A stepper motor hangs under the base plate of a benchtop glue dispenser and drives a turntable by a toothed belt. This part carries the motor. Positions count from the motor's axis; the turntable's axis is 90.5 mm away along y.

- Motor: 56.4 mm square flange, 5 mm thick, with 5.1 mm through holes on a 47.14 mm square and a centring boss 38.1 mm across and 1.6 mm high. It comes up from below, shaft upward, and weighs 0.45 kg.
- Hangers: four posts with M5 threads in their lower ends, at x ±39 and y ±20.
- The motor must shift 2 mm either way along y to fit and tension the belt.
- Belt pull: 0.55 N m on a pulley of 7.6 mm radius, so 72 N.
- Free room: 52 mm to each side, 37 mm away from the turntable, 40 mm towards it.
- 200 a year, in a dry workshop.

The part only has to hold a motor flat and let it slide, so it is a flat plate, laser cut from 5 mm mild steel and zinc plated. No bend is needed.

The motor's screws come up through its flange and need a thread here. In 5 mm of steel an M5 thread is one diameter long, which is plenty for 72 N of belt pull, and it saves four nuts that would be hard to reach above the plate.

The belt adjustment lies in the four post holes. They are slots 5.5 mm wide with 4 mm between centres, along y. The motor itself sits in a round 38.5 mm hole, 0.4 mm over its boss, and moves with the plate.

At 96 x 64 mm the plate leaves at least 6 mm of steel outside each slot and stays inside the room when slid to either end. The corners have a 5 mm radius.

The model, in FreeCAD:

```python
"""Motor plate."""

import FreeCAD as App
import Part
from FreeCAD import Vector

UP = Vector(0, 0, 1)
SIDES = (-1, 1)
CLEAR = {2.5: 2.9, 3: 3.4, 4: 4.5, 5: 5.5, 6: 6.6, 8: 9}
MOTOR_PLATE = (96, 64, 5)
MOTOR_POST_PITCH = (78, 40)
BELT_TAKE_UP = 4


def corners_of(width, depth):
    return [(a * width / 2, b * depth / 2) for a in SIDES for b in SIDES]


def through_hole(x, y, d):
    return Part.makeCylinder(d / 2, MOTOR_PLATE[2] + 2, Vector(x, y, -1), UP)


def through_slot(x, y, pitch, d):
    """A slot along y, with its end centres pitch apart."""
    r, h, z = d / 2, pitch / 2, -1
    a, b = Vector(x + r, y - h, z), Vector(x + r, y + h, z)
    c, e = Vector(x - r, y + h, z), Vector(x - r, y - h, z)
    wire = Part.Wire([
        Part.LineSegment(a, b).toShape(),
        Part.Arc(b, Vector(x, y + h + r, z), c).toShape(),
        Part.LineSegment(c, e).toShape(),
        Part.Arc(e, Vector(x, y - h - r, z), a).toShape(),
    ])
    return Part.Face(wire).extrude(UP * (MOTOR_PLATE[2] + 2))


MOTOR_P = 47.14  # pitch of the four screw holes
MOTOR_PILOT = 38.1  # centring boss's diameter

# NEMA 23 face; the slots tighten the belt
width, depth, thickness = MOTOR_PLATE
plate = Part.makeBox(width, depth, thickness, Vector(-width / 2, -depth / 2, 0))
upright = [e for e in plate.Edges if e.BoundBox.ZLength > thickness / 2]
plate = plate.makeFillet(5, upright)

tools = [through_hole(0, 0, MOTOR_PILOT + 2 * 0.2)]
tools += [through_slot(x, y, BELT_TAKE_UP, CLEAR[5]) for x, y in corners_of(*MOTOR_POST_PITCH)]
tools += [through_hole(x, y, 5) for x, y in corners_of(MOTOR_P, MOTOR_P)]  # M5 threads

result = plate.cut(tools)
Part.show(result)
```
